Design the top of a servo case that covers the gears, holds the upper ends of three shafts and mounts the servo in a 41 x 20.5 mm cut-out. Heights are from the servo's underside, x from its middle. It meets the middle case at z = 11.1, where a 38.4 x 17 mm deck, notched round the screws, enters it up to 12.3; two 2.2 mm dowels stand 2 mm tall on the deck, at x = -1.4, y = ±7.2. The output, x = 12, runs in a 6 x 10 x 2.5 bearing with its underside at 22; the horn starts at 25.8. Gear pins of 1.99 mm end at 24.3, at x = 2.2 and -5, and a motor shaft at 23.3, x = -11.45. The gears on the two pins reach up to 21.75 and 23.05, and the case must keep them down with 0.05 mm of end play. A 2.5 mm pin on the output, at z = 19.7 and reaching 6.9 mm out, points to +x at mid-travel and must be stopped at ±100° from there against 0.78 N m. Grommets need 4.4 mm holes on 48 x 10 mm centres. Four 2 x 20 screws come from below at x = ±18.15, y = ±7.9, with their tips at 21.2. 20,000 a year.

The three shafts have to line up with seats in another piece, so I mould this case in PBT-GF30 and then mill the bearing seat, the pin seats and the dowel sockets together. The mould parts at the tabs.

The roof and end walls are about 1 mm thick, the side walls 1.4. The roof rises only where something needs it: a flat pad at 25.4 over the motor shaft, a dome round the output and small bosses over the pins. The bearing's seat is 0.04 mm undersize for a press fit, and the roof is relieved by 0.1 mm over the inner ring so that only the outer ring touches.

The stop pin lands about 6 mm from the axis, with 0.78 / 0.006 = 130 N. Each stop is a box of three 1.2 mm ribs, stiff without a thick lump that would sink. The tabs are 2 mm thick at the tip, with a blended root and holes slotted outward. The screws cut their thread in 1.75 mm pilots in the corner posts.

CAD program (CadQuery, mm):

```python
"""Upper case."""

import math
import cadquery as cq

LENGTH, WIDTH, HEIGHT = 40.5, 20.0, 25.4
CORNER_R = 1.5
UPPER_SEAM = 11.1
SEAM_BREAK = 0.1
DRAFT, CROWN_DRAFT = 0.6, 1.0  # degrees: all walls, and the walls above the tabs
WALL = 1.0  # roof
ROOM_LENGTH, ROOM_WIDTH, ROOM_R = 38.6, 17.2, 0.5  # inside, at the seam
INSIDE_R = 0.3  # where the walls meet the roof
LEAD_IN = 0.2  # mouths of seats
SCREW_X, SCREW_Y = 18.15, 7.9
SCREW_CLEAR_D, SCREW_PILOT_D = 2.2, 1.75
PILOT_Z, PILOT_TOP = 15.5, 21.8
POST_R = 1.9  # corner posts round the screws
DOWEL_X, DOWEL_Y, DOWEL_D, DOWEL_LENGTH = -1.4, 7.2, 2.2, 2.0
DOWEL_CORE_D, DOWEL_CORE_TOP, DOWEL_GAP = 1.9, 23.3, 0.15  # each socket is the mouth of a cored column, which stands clear of the deck
ROOF_LINE = [(-21, 23.0), (-15.5, 23.35), (-6.5, 24.55), (-1, 24.35), (4, 24.35), (9.5, 24.55), (21, 22.4)]  # x, z
ROOF_BLEND, ROOF_EDGE_R = 18.0, 0.6
PAD_X, PAD_LENGTH, PAD_R, PAD_SLOPE, PAD_FOOT = -11.8, 12.0, 1.0, 28.0, 22.8
PAD_WIDTH = 14.0
DOME_TOP_R, DOME_FOOT_R, DOME_FOOT, DOME_BLEND = 5.45, 7.7, 22.4, 2.0
PIP_TOP_D, PIP_FOOT_D, PIP_FOOT, PIP_TOP = 3.0, 4.8, 24.2, 25.1  # bosses over the gear pins
TAB_SPAN, TAB_Z, TAB_TOP, TAB_TAPER, TAB_ROOT_R, TAB_CHAMFER = 54.6, 16.4, 18.4, 2.0, 1.1, 1.0
TAB_WIDTH = 18.0
TAB_RUN_OUT = 12.0  # degrees at which the root blends run into the wall
MOUNT_X, MOUNT_Y, MOUNT_D, MOUNT_SLOT = 48.0, 10.0, 4.4, 2.6  # standard servo mount, 48 x 10, for rubber grommets
TAB_RIB_SPAN, TAB_RIB_TOP, TAB_RIB_TAPER = 51.6, 19.1, 18.0
TAB_RIB_WIDTH, TAB_RIB_R = 1.4, 0.5
SEAT_WALL = 0.9  # round the upper bearing
STOP_RIB, STOP_RIB_R, STOP_RIB_Z = 1.2, 5.25, 18.7  # each stop is a cored box of three ribs, for 130 N at stall
DECK_Z = 12.3
OUTPUT_X = 12.0
TIP_Z = 29.4
TRAVEL, OVERTRAVEL = 90, 10  # degrees each way that the controller allows, and on from there to the stops; it brakes in 4
STOP_PIN_D = 2.5
STOP_PIN_Z = 19.7
BEARING_BORE, BEARING_D, BEARING_WIDTH, BEARING_Z = 6.0, 10.0, 2.5, 22.0  # MR106
BEARING_TOP = BEARING_Z + BEARING_WIDTH
RING_LAND, RING_RELIEF = 0.5, 0.1  # a shoulder bears on one ring only
SEAT_PRESS = 0.04
FIRST_MESH_TOP = 22.05 + 1.0
SECOND_MESH_TOP = 20.95 + 0.8
FOURTH_MESH_CENTRES = 0.4 * (10 + 26) / 2  # module and teeth
FINAL_MESH_CENTRES = 0.4 * (15 + 34) / 2
MIDDLE_X = OUTPUT_X - FINAL_MESH_CENTRES
REAR_X = MIDDLE_X - FOURTH_MESH_CENTRES
END_PLAY = 0.05
THRUST_D = 3.4
ROOF_SEATS = [(MIDDLE_X, SECOND_MESH_TOP + END_PLAY), (REAR_X, FIRST_MESH_TOP + END_PLAY)]  # x of each pin, z of the thrust face over its gears
EDGE = 0.1  # chamfer at the mouths of the pin seats
PIN_D = 1.99
PIN_HOLE_TOP = 24.4
SCREW_PLACES = [(sx * SCREW_X, sy * SCREW_Y) for sx in (-1, 1) for sy in (-1, 1)]
DOWEL_PLACES = [(DOWEL_X, sy * DOWEL_Y) for sy in (-1, 1)]


def slope(height, degrees=DRAFT):
    return height * math.tan(math.radians(degrees))


def drafted(lower, upper, bottom, top):
    """A solid with straight walls from one outline to the other."""
    return (
        cq.Workplane("XY")
        .placeSketch(
            lower.moved(cq.Location(cq.Vector(0, 0, bottom))),
            upper.moved(cq.Location(cq.Vector(0, 0, top))),
        )
        .loft(ruled=True)
    )


def cone(x, y, z, bottom_r, top_r, height):
    return cq.Workplane(obj=cq.Solid.makeCone(bottom_r, top_r, height, cq.Vector(x, y, z), cq.Vector(0, 0, 1)))


def cylinder(x, y, z, r, height):
    return cq.Workplane("XY", origin=(x, y, z)).circle(r).extrude(height)


def rounded_rectangle(length, width, r):
    return cq.Sketch().rect(length, width).vertices().fillet(r).reset()


def case_outline(inset=0.0):
    return rounded_rectangle(LENGTH - 2 * inset, WIDTH - 2 * inset, CORNER_R - inset)


def room_outline(inset=0.0):
    """The inside of the case in plan, between the four corner posts."""
    end, side = ROOM_LENGTH / 2 - inset, ROOM_WIDTH / 2 - inset
    post_x, post_y = SCREW_X - POST_R - inset, SCREW_Y - POST_R - inset
    points = [
        (end, -post_y), (end, post_y), (post_x, post_y), (post_x, side),
        (-post_x, side), (-post_x, post_y), (-end, post_y), (-end, -post_y),
        (-post_x, -post_y), (-post_x, -side), (post_x, -side), (post_x, -post_y),
    ]
    outline = (
        cq.Sketch()
        .polygon(points + points[:1])
        .vertices("not (<X or >X or <Y or >Y)")
        .fillet(POST_R + inset)
        .reset()
    )
    if inset < ROOM_R:
        outline = outline.vertices("<X or >X or <Y or >Y").fillet(ROOM_R - inset).reset()
    return outline


def room_block(start, end, inset=0.0):
    """That outline as a solid, which narrows by the draft from the height start up to end."""
    return drafted(room_outline(inset), room_outline(inset + slope(end - start)), start, end)


def above_roof(drop=0.0):
    """In side view, all that lies above the roof's line."""
    line = [(x, z - drop) for x, z in ROOF_LINE]
    sky = (
        cq.Sketch()
        .polygon(line + [(line[-1][0], TIP_Z), (line[0][0], TIP_Z), line[0]])
        .vertices("not (<X or >X)")
        .fillet(ROOF_BLEND)
        .reset()
    )
    return cq.Workplane("XZ").placeSketch(sky).extrude(WIDTH, both=True)


def roof_edges(body):
    """Where the faces of that line meet the walls."""
    lowest = min(z for _, z in ROOF_LINE) - WALL
    roof = [face for face in body.faces().vals() if face.Center().z > lowest]
    edges = [edge for face in roof for edge in face.Edges()]
    return body.newObject([edge for edge in edges if sum(edge.isSame(other) for other in edges) == 1])


def pad_outline(z, inset=0.0):
    spread = slope(HEIGHT - z, PAD_SLOPE)
    return rounded_rectangle(PAD_LENGTH + 2 * (spread - inset), PAD_WIDTH + 2 * (spread - inset), PAD_R + spread)


def pad_block(bottom, top, inset=0.0):
    return drafted(pad_outline(bottom, inset), pad_outline(top, inset), bottom, top).translate((PAD_X, 0, 0))


def tabs():
    """Both mounting tabs, with their root blends, slotted holes and ribs."""
    tip, wall = TAB_SPAN / 2, LENGTH / 2
    under, buried = TAB_Z - slope(tip - wall, TAB_TAPER), wall - slope(TAB_TOP - TAB_Z, TAB_RUN_OUT)
    below, above = (buried, under - (TAB_TOP - TAB_Z)), (buried, TAB_TOP + (TAB_TOP - TAB_Z))
    profile = (
        cq.Sketch()
        .polygon([
            below, (wall, under), (tip, TAB_Z), (tip, TAB_TOP),
            (wall - slope(TAB_TOP - TAB_Z, CROWN_DRAFT), TAB_TOP), above, below,
        ])
        .vertices("not (<X or >X)")
        .fillet(TAB_ROOT_R)
        .reset()
    )
    holes = (
        cq.Workplane("XY", origin=(MOUNT_X / 2, 0, UPPER_SEAM))
        .pushPoints([(0, sy * MOUNT_Y / 2) for sy in (-1, 1)])
        .circle(MOUNT_D / 2)
        .extrude(HEIGHT)
    )
    slots = (
        cq.Workplane("XY", origin=(MOUNT_X / 2, 0, UPPER_SEAM))
        .pushPoints([(MOUNT_D / 2, sy * MOUNT_Y / 2) for sy in (-1, 1)])
        .rect(MOUNT_D, MOUNT_SLOT)
        .extrude(HEIGHT)
    )
    rib_start, rib_end = buried - TAB_RIB_R, TAB_RIB_SPAN / 2
    rib = (
        cq.Workplane("XY", origin=((rib_start + rib_end) / 2, 0, TAB_TOP))
        .placeSketch(rounded_rectangle(rib_end - rib_start, TAB_RIB_WIDTH, TAB_RIB_R))
        .extrude(TAB_RIB_TOP - TAB_TOP, taper=TAB_RIB_TAPER)
    )
    return (
        cq.Workplane("XZ")
        .placeSketch(profile)
        .extrude(TAB_WIDTH / 2, both=True)
        .edges("|Z")
        .edges(">X")
        .chamfer(TAB_CHAMFER)
        .cut(holes)
        .cut(slots)
        .union(rib)
        .mirror("YZ", union=True)
    )


def upper_skin():
    """The upper case as one solid: walls, roof, pad, output dome, pin bosses and tabs."""
    crown = drafted(case_outline(), case_outline(slope(HEIGHT - TAB_Z, CROWN_DRAFT)), TAB_Z, HEIGHT).cut(above_roof())
    skin = roof_edges(crown).fillet(ROOF_EDGE_R)
    skin = skin.union(drafted(case_outline(slope(TAB_Z - UPPER_SEAM)), case_outline(), UPPER_SEAM, TAB_Z))
    skin = skin.faces("<Z").edges().chamfer(SEAM_BREAK)
    skin = skin.union(pad_block(PAD_FOOT, HEIGHT))
    skin = skin.faces(">Z").edges().fillet(LEAD_IN)
    dome = (
        cq.Sketch()
        .polygon([(0, HEIGHT), (DOME_TOP_R, HEIGHT), (DOME_FOOT_R, DOME_FOOT), (0, DOME_FOOT), (0, HEIGHT)])
        .vertices(cq.selectors.NearestToPointSelector((DOME_TOP_R, HEIGHT, 0)))
        .fillet(DOME_BLEND)
        .reset()
    )
    skin = skin.union(
        cq.Workplane("XZ", origin=(OUTPUT_X, 0, 0)).placeSketch(dome).revolve(360, (0, 0, 0), (0, 1, 0))
    )
    for x in (MIDDLE_X, REAR_X):
        skin = skin.union(cone(x, 0, PIP_FOOT, PIP_FOOT_D / 2, PIP_TOP_D / 2, PIP_TOP - PIP_FOOT))
    return skin.union(tabs())


def pad_room():
    """The hollow under the pad, which leaves the corner posts whole."""
    return pad_block(PAD_FOOT - WALL, HEIGHT - WALL, 1.5 * WALL).intersect(room_block(UPPER_SEAM, HEIGHT, ROOM_R))


def stop_outline(growth=0.0):
    """Three ribs in plan, open toward the wall, with the output shaft at the origin."""
    face = STOP_PIN_D / 2 + slope(STOP_PIN_Z - STOP_RIB_Z)
    near, far = STOP_RIB_R - growth, STOP_RIB_R + WIDTH / 2
    core = STOP_RIB_R + STOP_RIB + growth
    points = [
        (near, face - growth), (far, face - growth),
        (far, face + STOP_RIB + growth), (core, face + STOP_RIB + growth),
        (core, face + 2 * STOP_RIB - growth), (far, face + 2 * STOP_RIB - growth),
        (far, face + 3 * STOP_RIB + growth), (near, face + 3 * STOP_RIB + growth),
    ]
    return cq.Sketch().polygon(points + points[:1])


def stop_ribs():
    """Both stops, each square to the stop pin where it lands."""
    return (
        drafted(stop_outline(), stop_outline(slope(HEIGHT - STOP_RIB_Z)), STOP_RIB_Z, HEIGHT)
        .rotate((0, 0, 0), (0, 0, 1), TRAVEL + OVERTRAVEL)
        .translate((OUTPUT_X, 0, 0))
        .mirror("XZ", union=True)
    )


def gear_room():
    """The hollow of the upper case, round the bearing seat, the thrust rings, the dowels' columns and the stop ribs."""
    room = room_block(UPPER_SEAM, HEIGHT).cut(above_roof(WALL))
    room = roof_edges(room).fillet(INSIDE_R)
    room = room.union(pad_room())
    seat_r = BEARING_D / 2 + SEAT_WALL
    room = room.cut(cone(OUTPUT_X, 0, BEARING_Z, seat_r, seat_r + LEAD_IN, BEARING_WIDTH))
    for x, z in ROOF_SEATS:
        room = room.cut(cone(x, 0, z, THRUST_D / 2, THRUST_D / 2 + EDGE, PIP_TOP - z))
    column_height = HEIGHT - DECK_Z
    column = drafted(
        cq.Sketch().slot(2 * POST_R, 2 * POST_R, 90),
        cq.Sketch().slot(2 * POST_R, 2 * (POST_R + slope(column_height)), 90),
        DECK_Z + DOWEL_GAP,
        DECK_Z + DOWEL_GAP + column_height,
    )
    for sy in (-1, 1):
        room = room.cut(column.translate((DOWEL_X, sy * (DOWEL_Y + POST_R), 0)))
    return room.cut(stop_ribs())


def make_upper_case():
    seat_r = (BEARING_D - SEAT_PRESS) / 2
    case = upper_skin().cut(gear_room())
    # bearing seat, relief over the inner ring, and the shaft's way out
    case = case.cut(
        cq.Workplane("XZ", origin=(OUTPUT_X, 0, 0))
        .polyline([
            (0, BEARING_Z - WALL), (seat_r + LEAD_IN, BEARING_Z - WALL), (seat_r + LEAD_IN, BEARING_Z), (seat_r, BEARING_Z + LEAD_IN),
            (seat_r, BEARING_TOP), (seat_r - RING_LAND, BEARING_TOP), (seat_r - RING_LAND, BEARING_TOP + RING_RELIEF),
            (BEARING_BORE / 2 + LEAD_IN, BEARING_TOP + RING_RELIEF), (BEARING_BORE / 2 + LEAD_IN, HEIGHT), (0, HEIGHT),
        ])
        .close()
        .revolve(360, (0, 0, 0), (0, 1, 0))
    )
    # seats of the gear pins
    for x, z in ROOF_SEATS:
        case = case.cut(cylinder(x, 0, z, PIN_D / 2, PIN_HOLE_TOP - z))
        case = case.cut(cone(x, 0, z, PIN_D / 2 + EDGE, PIN_D / 2, EDGE))
    # sockets of the dowels, and the cores of their columns
    socket_z = DECK_Z + DOWEL_GAP
    cored = DOWEL_CORE_TOP - socket_z
    for x, y in DOWEL_PLACES:
        case = case.cut(cone(x, y, socket_z, DOWEL_CORE_D / 2, DOWEL_CORE_D / 2 - slope(cored), cored))
        case = case.cut(cylinder(x, y, socket_z, DOWEL_D / 2, DOWEL_LENGTH))
        case = case.cut(cone(x, y, socket_z, DOWEL_D / 2 + LEAD_IN, DOWEL_D / 2, LEAD_IN))
    # stepped pilot holes of the case screws
    for d, bottom, top in ((SCREW_CLEAR_D, UPPER_SEAM, PILOT_Z), (SCREW_PILOT_D, PILOT_Z, PILOT_TOP)):
        for x, y in SCREW_PLACES:
            case = case.cut(cone(x, y, bottom, d / 2, d / 2 - slope(top - bottom), top - bottom))
    return case


result = make_upper_case()
```
